Design the shell that carries everything in a small battery box whose swinging arm pushes buttons. Datum: plan centre, wall surface z 0, arm toward -y; mm.

- Mounting pad: z 0 to 1.
- Cover: seam z 21, 43 x 37, R6.5. Four tabs 3.4 wide, at y +-4.9 on the +x wall and +-9.7 on -x, catch at z 16.8.
- Arm: 4 thick, at x 0, axis y -10.7, z 7.7. Upright, it reaches 12.8 above the axis, and its heel 6.4 in front. Swings 135 degrees from there; stall torque 0.184 N m reaches its stops.
- Drive, lowered in with its arm: foot z 2.2, 4 mm shaft from +x, screws at (0.9, -2) and (12.6, -14.2) seated near z 15, sensor's back x 18.75. Tongues on its frame and on the deck screwed over it, 4.1 and 4.2 wide, close the slot's wall above the shaft.
- Cell: 15.6 x 27 along y, at x -11.7, z 10.8. Contact strips 9 x 0.4, with a 0.3 barb on each side and a spring leaf 3.6 wide toward the cell, stand behind its ends, backs at y +-15.7.

500,000 a year; dry rooms, parcel drops.

At this volume the shell is injection moulded in ABS, drawn along z, with 1.4 mm walls, a 1.2 mm floor and half a degree of draft.

The slot is 4.5 mm wide at the seam and lined by a 1.1 mm wall, so dust from the arm's side stays out of the drive. Its end wall stops the arm's heel 2.5 degrees past the stroke. At stall that is 0.184 N m/4.15 mm, about 44 N, and a rib from the inner screw boss backs the wall. A 0.8 mm pad at the top stops the parked arm.

A notch open to the top lets the shaft come down with the drive; the tongues on frame and deck then close it against dust. The cover's ledges are formed through windows in the floor, so they need no slides.

Cradles rise to within 0.5 mm of the cell's widest line. Hooked ribs take the contact strips, with ribs behind them for the spring load. Two more ribs keep the sensor in.

The model, in CadQuery:

```python
"""Housing."""

import math
import cadquery as cq

LENGTH = 43
WIDTH = 37
CORNER_R = 6.5
TAPE_T = 1
SEAM_Z = 21
DRAFT = 0.5
LEAN = math.tan(math.radians(DRAFT))
BASE_EDGE_R = 0.25
SLOT_W, SLOT_EDGE_R = 4.5, 0.3
PRY_L, PRY_H = 9.5, 0.6
WALL, FLOOR_T, FLOOR_R, LINER_T, RIB_T = 1.4, 1.2, 0.3, 1.1, 1
FLOOR_Z = TAPE_T + FLOOR_T
SLOT_BACK_Y = -6.2  # the arm's heel stops on this wall, 2.5 degrees past the stroke
PARK_STOP, PARK_STOP_H = 0.8, 2.5  # pad that stops the arm 2.5 degrees past parked, short of the cover
LEAD_IN, MARGIN = 0.3, 0.2  # chamfer on the hooked ribs' tops; by which features overlap or stand clear
RIM_CHAMFER = 0.5
TAB_Y = {1: 4.9, -1: 9.7}  # two tabs on each short side hold the cover
TAB_W = 3.4
TAB_PLAY = 0.05
CATCH_Z, LEDGE, LEDGE_RAMP, WINDOW_W = 16.8, 0.4, 20, 1.9  # their barbs catch under ledges, moulded through windows in the floor
CATCH_ANGLE = 40  # of the holding faces to the lift: they take up the mouldings' tolerance, and let go when the cover is pried
CATCH_SLOPE = 1 / math.tan(math.radians(CATCH_ANGLE))
PIVOT = (-10.7, 7.7)  # y, z
OUTPUT_W = 3
WHEEL_W = 1.25
LAYER_GAP = 0.35
END_PLAY = 0.1
OUTPUT_X = 6.9
WHEEL_4_X = OUTPUT_X + OUTPUT_W + LAYER_GAP
WHEEL_3_X = WHEEL_4_X + WHEEL_W + LAYER_GAP
WHEEL_2_X = WHEEL_3_X + WHEEL_W + LAYER_GAP
WHEEL_1_X = WHEEL_2_X + WHEEL_W + LAYER_GAP
PLATE_X = 3.6
CASE_TOP_Z = 16.2
CASE_WALL = 1.2
NOTCH_W = 4.2
TAIL_JOURNAL_D = 2
TAIL_BUSH = dict(bore=TAIL_JOURNAL_D, outer=3, flange=4, length=1.8)
TAIL_BUSH_X = WHEEL_1_X - END_PLAY
SENSOR_X = TAIL_BUSH_X + TAIL_BUSH["length"]
SENSOR_T = 2
SENSOR_RIBS, SENSOR_RIB_TOP_Z, SENSOR_PLAY = 5.8, 10, 0.15
TAPPING_CLEAR = 1.9
PILOT_D = 1.35
BOSSES, BOSS_R, BOSS_HOLE_DEEP, BOSS_CORE_D = [(0.9, -2), (12.6, -14.2)], 1.7, 6, 1.6
CELL_D = 15.6
CELL_L = 27
CELL_X, CELL_Z, CELL_PLAY = -11.7, 10.8, 0.2
CRADLE_Y, CRADLE_TOP_Z, CRADLE_T, LEAD_WAY = 6, 10.3, 1.1, 2  # the cradles end only 0.5 below the cell's widest line, so that a knock can't drive it up into the cover
STRIP_T = 0.4
CONTACT_W = 9
CONTACT_STAND = 1.8
BARB = 0.3
BARB_AT = 4
BARB_L = 1.5
CONTACT_Y = CELL_L / 2 + CONTACT_STAND + STRIP_T  # the contact's back
HOLDER_TOP_Z, HOLDER_T, HOLDER_GAP, BARB_BITE = 12, 1.1, 4.4, 0.12
BACKING_AT, BACKING_T, BACKING_TOP_Z = 3, 1.25, 19.6  # a rib behind each side of the plate; the solder joint passes down between them
STRIP_PLAY, CELL_END_PLAY = 0.1, 0.3  # the holders' lips, closer together than any nub is wide, stop a knocked cell before the leaf sets


def facing_down(z):
    return cq.Plane(origin=(0, 0, z), xDir=(-1, 0, 0), normal=(0, 0, -1))


def rounded_rect(width, height, radius):
    return cq.Sketch().rect(width, height).vertices().fillet(radius)


def room_outline(z, inset=0.0):
    """The inside of the housing's wall at height z."""
    side = WALL + (SEAM_Z - z) * LEAN + inset
    return dict(width=LENGTH - 2 * side, height=WIDTH - 2 * side, radius=CORNER_R - side)


def slot_outline(z, grow):
    """The arm's slot in plan, open toward the front."""
    return cq.Workplane("XY", origin=(0, SLOT_BACK_Y + grow - WIDTH / 4, z)).rect(SLOT_W + 2 * grow, WIDTH / 2)


def wall_x(z):
    return room_outline(z)["width"] / 2


def tab_places(inset=0.0):
    """The four tabs in plan, so far in from the wall."""
    return [(side * (wall_x(CATCH_Z) - inset), way * y) for side, y in TAB_Y.items() for way in (-1, 1)]


def boss_top(x):
    """Height of the boss at x: it meets the drafted underside of the gear frame's roof or ear."""
    return CASE_TOP_Z - CASE_WALL + abs(x - PLATE_X) * LEAN


def housing_skin():
    """The housing as the cavity forms it: outside, slot, the coring under the bosses and the windows under the ledges."""
    tall = SEAM_Z - TAPE_T
    skin = (
        cq.Workplane(facing_down(SEAM_Z))
        .placeSketch(rounded_rect(LENGTH, WIDTH, CORNER_R))
        .extrude(tall, taper=DRAFT)
        .cut(slot_outline(TAPE_T, tall * LEAN).extrude(tall, taper=DRAFT))
    )
    mouth = [
        e
        for e in skin.edges().vals()
        if e.Length() > tall - 1 and abs(e.Center().x) < SLOT_W and e.Center().y < PIVOT[0]
    ]
    skin = skin.newObject(mouth).fillet(SLOT_EDGE_R)
    skin = skin.faces("<Z").edges().fillet(BASE_EDGE_R)
    skin = skin.union(
        cq.Workplane("XY", origin=(0, SLOT_BACK_Y - PARK_STOP, SEAM_Z - PARK_STOP_H))
        .box(SLOT_W + LINER_T, PARK_STOP + LINER_T / 2, PARK_STOP_H, centered=(True, False, False))
    )
    for x, y in BOSSES:
        skin = skin.cut(
            cq.Workplane("XY", origin=(x, y, TAPE_T))
            .circle(BOSS_CORE_D / 2)
            .extrude(boss_top(x) - BOSS_HOLE_DEEP - RIB_T - TAPE_T, taper=DRAFT)
        )
    windows = (
        cq.Workplane("XY", origin=(0, 0, TAPE_T))
        .pushPoints(tab_places(WINDOW_W / 2 - (CATCH_Z - TAPE_T) * LEAN - TAB_PLAY))
        .rect(WINDOW_W, TAB_W + 3 * MARGIN)
        .extrude(CATCH_Z - TAPE_T, taper=DRAFT)
    )
    return skin.cut(windows)


def contact_holder():
    """Two backing ribs and two hooked ribs on the rear wall; the contact is pushed down between them."""
    inner = CONTACT_W / 2 + BARB - BARB_BITE - (BARB_AT + BARB_L) * LEAN
    stop, face, wall = CELL_L / 2 + CELL_END_PLAY, CONTACT_Y - STRIP_T - STRIP_PLAY, WIDTH / 2 - WALL / 2
    corners = [(HOLDER_GAP / 2, stop), (inner + HOLDER_T, stop), (inner + HOLDER_T, wall), (inner, wall), (inner, face), (HOLDER_GAP / 2, face)]
    holder = (
        cq.Workplane("XY", origin=(CELL_X, 0, FLOOR_Z))
        .pushPoints([(0, (CONTACT_Y + wall) / 2)])
        .rarray(2 * BACKING_AT, 1, 2, 1)
    )
    holder = (
        cq.Workplane("XY", origin=(CELL_X, (CONTACT_Y + wall) / 2, FLOOR_Z))
        .rarray(2 * BACKING_AT, 1, 2, 1)
        .rect(BACKING_T, wall - CONTACT_Y)
        .extrude(BACKING_TOP_Z - FLOOR_Z, taper=DRAFT)
    )
    for side in (-1, 1):
        holder = holder.union(
            cq.Workplane("XY", origin=(CELL_X, 0, FLOOR_Z))
            .polyline([(side * x, y) for x, y in corners][::side])
            .close()
            .extrude(HOLDER_TOP_Z - FLOOR_Z, taper=DRAFT)
            .faces(">Z")
            .edges()
            .chamfer(LEAD_IN)
        )
    return holder


def cell_envelope(play=0.0):
    return (
        cq.Workplane("XZ", origin=(CELL_X, 0, CELL_Z))
        .circle(CELL_D / 2 + play)
        .extrude(CELL_L / 2, both=True)
    )


room = (
    cq.Workplane(facing_down(SEAM_Z))
    .placeSketch(rounded_rect(**room_outline(SEAM_Z)))
    .extrude(SEAM_Z - FLOOR_Z, taper=DRAFT)
    .faces("<Z")
    .edges()
    .fillet(FLOOR_R)
)
# The rim's chamfer leads the cover's tabs and lip in
room = room.union(
    cq.Workplane(facing_down(SEAM_Z))
    .placeSketch(rounded_rect(**room_outline(SEAM_Z, -RIM_CHAMFER)))
    .extrude(2 * RIM_CHAMFER, taper=45)
)
room = room.cut(
    slot_outline(FLOOR_Z, LINER_T + (SEAM_Z - FLOOR_Z) * LEAN).extrude(SEAM_Z - FLOOR_Z, taper=DRAFT)
)

# Two cradles under the cell, parted for its leads
span = (LENGTH - WALL) / 2 + CELL_X - LEAD_WAY / 2
cradles = (
    cq.Workplane("XY", origin=(CELL_X, 0, FLOOR_Z))
    .rarray(LEAD_WAY + span, 2 * CRADLE_Y, 2, 2)
    .rect(span, CRADLE_T)
    .extrude(CRADLE_TOP_Z - FLOOR_Z, taper=DRAFT)
    .cut(cell_envelope(CELL_PLAY / 2).translate((0, 0, CELL_PLAY / 2)))
)
hollow = room.cut(cradles)

# Two screw bosses, each tied to the nearest wall
for (x, y), wall_y in zip(BOSSES, (SLOT_BACK_Y + LINER_T / 2, (WALL - WIDTH) / 2)):
    rib_y = y - BOSS_R + MARGIN
    rib = (
        cq.Workplane("XY", origin=(x, (rib_y + wall_y) / 2, FLOOR_Z))
        .rect(CRADLE_T, rib_y - wall_y)
        .extrude(HOLDER_TOP_Z - FLOOR_Z, taper=DRAFT)
    )
    boss = (
        cq.Workplane("XY", origin=(x, y, FLOOR_Z))
        .circle(BOSS_R + BOSS_HOLE_DEEP * LEAN)
        .extrude(boss_top(x) - FLOOR_Z, taper=DRAFT)
        .union(rib)
        .faces(">Z")
        .workplane(origin=(x, y, boss_top(x)))
        .cskHole(PILOT_D, TAPPING_CLEAR, 82, depth=BOSS_HOLE_DEEP)
    )
    hollow = hollow.cut(boss)

# Two ribs that keep the angle sensor in its pocket
keepers = (
    cq.Workplane("XY", origin=(SENSOR_X + SENSOR_T + SENSOR_PLAY + WALL / 2, PIVOT[0], FLOOR_Z))
    .rarray(1, SENSOR_RIBS, 1, 2)
    .rect(WALL, CRADLE_T)
    .extrude(SENSOR_RIB_TOP_Z - FLOOR_Z, taper=DRAFT)
    .faces(">Z")
    .edges("<X")
    .chamfer(2 * MARGIN)
)
hollow = hollow.cut(keepers).cut(contact_holder()).cut(contact_holder().mirror("XZ"))

housing = housing_skin().cut(hollow)

# Notch for the output shaft in the slot's right wall
flare = (SEAM_Z - PIVOT[1]) * LEAN
housing = housing.cut(
    cq.Workplane("YZ", origin=(SLOT_W / 2 - MARGIN, *PIVOT))
    .moveTo(-NOTCH_W / 2, 0)
    .threePointArc((0, -NOTCH_W / 2), (NOTCH_W / 2, 0))
    .lineTo(NOTCH_W / 2 + flare, SEAM_Z - PIVOT[1])
    .lineTo(-NOTCH_W / 2 - flare, SEAM_Z - PIVOT[1])
    .close()
    .extrude(2 * LINER_T)
)

# Pry notch
housing = housing.cut(
    cq.Workplane("XY", origin=(-LENGTH / 2, 0, SEAM_Z)).box(4 * WALL, PRY_L, 2 * PRY_H)
)

# Ledges for the cover's barbs
ramp_top = CATCH_Z + MARGIN + 2 * LEDGE / math.tan(math.radians(LEDGE_RAMP))
section = [(-LEDGE, CATCH_Z - 2 * LEDGE * CATCH_SLOPE), (-LEDGE, ramp_top), (LEDGE, CATCH_Z + MARGIN), (LEDGE, CATCH_Z)]
for x, y in tab_places():
    side = math.copysign(1, x)
    housing = housing.union(
        cq.Workplane("XZ", origin=(0, y, 0))
        .polyline([(x - side * inset, z) for inset, z in section])
        .close()
        .extrude(TAB_W / 2, both=True)
    )

result = housing
```
